This cup holds an above-knee amputee's thigh by suction and passes 1,500 N of standing load and up to 136 N m of bending to the leg below; 1,000 are needed a year, each to a different limb scan. Measured from its lower face on the anchor's axis (x inward, y rearward, z up), the limb in its liner ends at z = 13.5 and is about 154 × 146 mm at z = 146, while an anchor plate, 50 mm square and 8.5 thick with 7 mm corners and a 1.2 mm bevel round its underside, lies under it, turned 22° clockwise, with four M6 screws driven down on a 36 mm square. An air valve with a 46 mm flange and 32 mm spigot sits at (39.5, −64.5, 52), facing 60° forward of x and 16° down; the rim must be low at the crotch and high at the hip, and the cup meets sweat and water.

No two sockets are alike, so a mould or plaster cast would serve once. I print each from the scan in PA12 and seal it, since the wall must hold suction.

The wall is 5 mm. At the narrow end, roughly 43 mm in mean radius, 136 N m gives 136,000 / (π × 43² × 5) = 4.7 MPa, which is low for PA12. Towards the brim, where the bending moment has run out, the wall thins to 3.8 mm.

The floor is 5 mm thick under a pocket 50.4 mm square, which leaves the anchor 0.2 mm of adhesive all round and brings its top level with the limb's end. A 2 mm radius runs round the pocket's floor, which the anchor's bevel clears on 0.1 mm of adhesive, and four 6.6 mm holes pass the screws.

The valve can't seal on a curved wall, so I build up a 47 mm flat there, with a 32.3 mm hole. The brim rises from about 190 mm at the crotch to 255 mm at the hip. Cut off square, its edges would dig into the groin, so both have a 1.5 mm radius all round, for which the 3.8 mm wall has room. The model draws each radius as two flats that stay within 0.05 mm of it, less than a printed layer.

The model, in build123d:

```python
"""Socket. A one-off, shaped to the wearer. Its lower face lies at z = 66."""

import math
from build123d import *

SOCKET_ROWS = [(66, -35, 44, -38, 38.5), (69, -38, 50, -43, 39.5), (74, -40, 53, -46, 40), (83, -42, 55, -51, 40), (93, -47, 61, -58, 40), (111, -54, 69, -68, 40.5), (139, -60, 76, -77, 45),
               (167, -66, 82, -84, 53), (195, -74, 86, -89, 62), (212, -78, 88, -92, 66), (260, -87, 91, -96, 74), (330, -95, 92, -98, 80)]
SOCKET_WALL, SOCKET_FLOOR = 5, 5
BRIM_WALL = 3.8  # the wall thins toward the brim, where the bending moment has run out
BRIM = [(110, 256), (35, 262, 90), (-45, 316, 70), (-110, 322)]  # low at the crotch, high at the hip
BRIM_R = 1.5  # on both its edges, since they bear on the groin
PLATE_R = 7
PLATE_HOLES = 36
PLATE_TURN = -22
ANCHOR_W = 50
ANCHOR_T = 8.5
AIR_AT, AIR_AZIMUTH, AIR_DIP = (39.5, -64.5, 118), 30, 16  # the push valve
AIR_FLANGE_D = 46
AIR_SPIGOT_D = 32
CUT = Mode.SUBTRACT


def outline(points, plane=Plane.XY):
    """A face through the corners (u, v); a third number rounds that corner."""
    at, corners = [Vector(*p[:2]) for p in points], []
    for k, p in enumerate(points):
        if len(p) < 3 or not p[2]:
            corners.append([at[k]])
            continue
        a, b = (at[k - 1] - at[k]).normalized(), (at[(k + 1) % len(at)] - at[k]).normalized()
        half = math.acos(a.dot(b)) / 2
        leg = p[2] / math.tan(half)
        corners.append([at[k] + a * leg, at[k] + (a + b).normalized() * (p[2] / math.sin(half) - p[2]), at[k] + b * leg])
    edges = []
    for this, following in zip(corners, corners[1:] + corners[:1]):
        if len(this) == 3:
            edges.append(Edge.make_three_point_arc(*this))
        if (this[-1] - following[0]).length > 1e-6:
            edges.append(Edge.make_line(this[-1], following[0]))
    face = Face(Wire(edges))
    return plane.from_local_coords(face if face.normal_at().Z > 0 else -face)


def prism(points, plane, start, end):
    """The outline drawn out along the plane's normal."""
    return Solid.extrude(outline(points, plane.offset(start)), plane.z_dir * (end - start))


def peg(d, length, at, along=(0, 0, 1)):
    return Solid.make_cylinder(d / 2, length, Plane(at, z_dir=along))


def polar(r, degrees, z=0):
    return Vector(r * math.cos(math.radians(degrees)), r * math.sin(math.radians(degrees)), z)


def eased(rows, count):
    """Rows at even steps, on curves that pass through the given ones and never overshoot them."""
    steps = [math.hypot(b[0] - a[0], 0.5 * max(abs(v - u) for u, v in zip(a[1:], b[1:]))) for a, b in zip(rows, rows[1:])]
    rates = [[(v - u) / h for u, v in zip(a, b)] for a, b, h in zip(rows, rows[1:], steps)]
    slopes = [rates[0], *([2 * p * q / (p + q) if p * q > 0 else 0 for p, q in zip(a, b)] for a, b in zip(rates, rates[1:])), rates[-1]]
    out = []
    for i in range(count):
        s, k = i * sum(steps) / (count - 1), 0
        while k < len(steps) - 1 and s > steps[k]:
            s, k = s - steps[k], k + 1
        t, h = s / steps[k], steps[k]
        out.append([(1 + 2 * t) * (1 - t) ** 2 * a + t * (1 - t) ** 2 * h * p + t * t * (3 - 2 * t) * b + t * t * (t - 1) * h * q for a, b, p, q in zip(rows[k], rows[k + 1], slopes[k], slopes[k + 1])])
    return out


def shifted(rows, wall, signs):
    """The rows of a parallel surface: each size moves by its sign times the wall, and more where it slopes."""
    near = [(rows[max(k - 1, 0)], rows[min(k + 1, len(rows) - 1)]) for k in range(len(rows))]
    return [[r[0], *(r[i] + s * wall * math.hypot(1, (b[i] - a[i]) / (b[0] - a[0])) for i, s in enumerate(signs, 1))] for r, (a, b) in zip(rows, near)]


def between(rows, low, high):
    """The rows from one height to another."""
    def at(z):
        a, b = next(((a, b) for a, b in zip(rows, rows[1:]) if z <= b[0]), rows[-2:])
        return [u + (v - u) * (z - a[0]) / (b[0] - a[0]) for u, v in zip(a, b)]
    return [at(low), *(r for r in rows if low + 2 < r[0] < high - 2), at(high)]


def skin(rows, section, count):
    return Solid.make_loft([section(*row) for row in eased(rows, count)])


def loop(points, z):
    return Wire([Edge.make_spline([Vector(x, y, z) for x, y in points], periodic=True, parameters=list(range(len(points) + 1)))])


def socket_section(z, left, right, front, back):
    full = lambda v: math.copysign(abs(v) ** 0.93, v)
    turns = [math.radians(90 + 30 * k) for k in range(12)]
    return loop([((left + right) / 2 + (right - left) / 2 * full(math.cos(t)), (front + back) / 2 + (back - front) / 2 * full(math.sin(t))) for t in turns], z)


def socket_rows(inset):
    return shifted(eased(SOCKET_ROWS, 26), inset, (1, -1, 1, -1))


BRIM_LINE = sorted((p.X, p.Y) for edge in outline([*BRIM, (-110, 350), (110, 350)]).edges() for p in [edge @ ((k + 0.5) / 40) for k in range(40)] if p.Y < 340)  # x and z along the brim


def brim_points(inset, drop):
    """Points round the wall, at that inset and so far under the brim, square to it. They start at the side, away from the wall's seam."""
    height = lambda x: between(BRIM_LINE, x, x + 9)[0][1]
    rows, points = socket_rows(inset), []
    for k in range(48):
        z = 290
        for _ in range(5):  # the wall leans, so x and z are found in turns
            p = socket_section(*between(rows, z, z + 9)[0]) @ ((k / 48 + 0.25) % 1)
            z = height(p.X) - drop * math.hypot(1, (height(p.X + 1) - height(p.X - 1)) / 2)
        points.append(Vector(p.X, p.Y, z))
    return points


def brim_body(inset, side, low, spread):
    """Its two flats round the brim's edge at that inset; side is 1 where the wall lies inward of the edge, and -1 where it lies outward."""
    rings = [brim_points(inset + side * across * BRIM_R, drop * BRIM_R) for across, drop in ((-2, 4.2), (0.27, 0.27), (4.2, -2))]
    wires = [Wire([Edge.make_spline(ring, periodic=True, parameters=list(range(len(ring) + 1)))]) for ring in rings]
    foot, top = loop([(p.X * spread, p.Y * spread) for p in rings[0]], low), loop([(p.X, p.Y) for p in rings[-1]], 350)
    return Solid.make_loft([foot, *wires, top], ruled=True)


AIR_PLANE = Plane(AIR_AT, z_dir=polar(math.cos(math.radians(AIR_DIP)), AIR_AZIMUTH - 90, -math.sin(math.radians(AIR_DIP))))
PLATE_CORNERS = [(x * PLATE_HOLES / 2, y * PLATE_HOLES / 2) for x in (-1, 1) for y in (-1, 1)]
SOCKET_Z = SOCKET_ROWS[0][0]


def anchor_pocket():
    with BuildPart() as pocket:
        with BuildSketch():
            RectangleRounded(ANCHOR_W + 0.4, ANCHOR_W + 0.4, PLATE_R + 0.2)
        extrude(amount=ANCHOR_T + 40)
        fillet(faces().sort_by(Axis.Z)[0].edges(), 2)
    return pocket.part


floor, brim = SOCKET_Z + SOCKET_FLOOR, shifted(SOCKET_ROWS[-2:], SOCKET_WALL - BRIM_WALL, (1, -1, 1, -1))
with BuildPart() as socket:
    add(Solid.make_loft([socket_section(*row) for row in [*eased(SOCKET_ROWS[:4], 7)[:-1], *eased(SOCKET_ROWS[3:-2] + brim, 24)]]))
    add(peg(AIR_FLANGE_D + 1, 9, AIR_AT, -AIR_PLANE.z_dir))  # flat for the valve
    add(peg(AIR_FLANGE_D + 1, 5, AIR_AT, AIR_PLANE.z_dir), mode=CUT)
    add(skin(between(socket_rows(SOCKET_WALL), floor + ANCHOR_T, 334), socket_section, 24), mode=CUT)
    add(prism([*BRIM, (-110, 350), (110, 350)], Plane.XZ, -120, 120), mode=CUT)
    add(peg(AIR_SPIGOT_D + 0.3, 14, AIR_PLANE.origin + AIR_PLANE.z_dir, -AIR_PLANE.z_dir), mode=CUT)
    add(anchor_pocket().rotate(Axis.Z, PLATE_TURN).translate((0, 0, floor)), mode=CUT)
    add([peg(6.6, SOCKET_FLOOR, Vector(*p, SOCKET_Z).rotate(Axis.Z, PLATE_TURN)) for p in PLATE_CORNERS], mode=CUT)
    add(brim_body(SOCKET_WALL - BRIM_WALL, 1, SOCKET_Z - 6, 1.3), mode=Mode.INTERSECT)  # rounds the brim's outer edge
    add(brim_body(SOCKET_WALL, -1, 200, 0.6), mode=CUT)  # and its inner one

result = socket.part
```
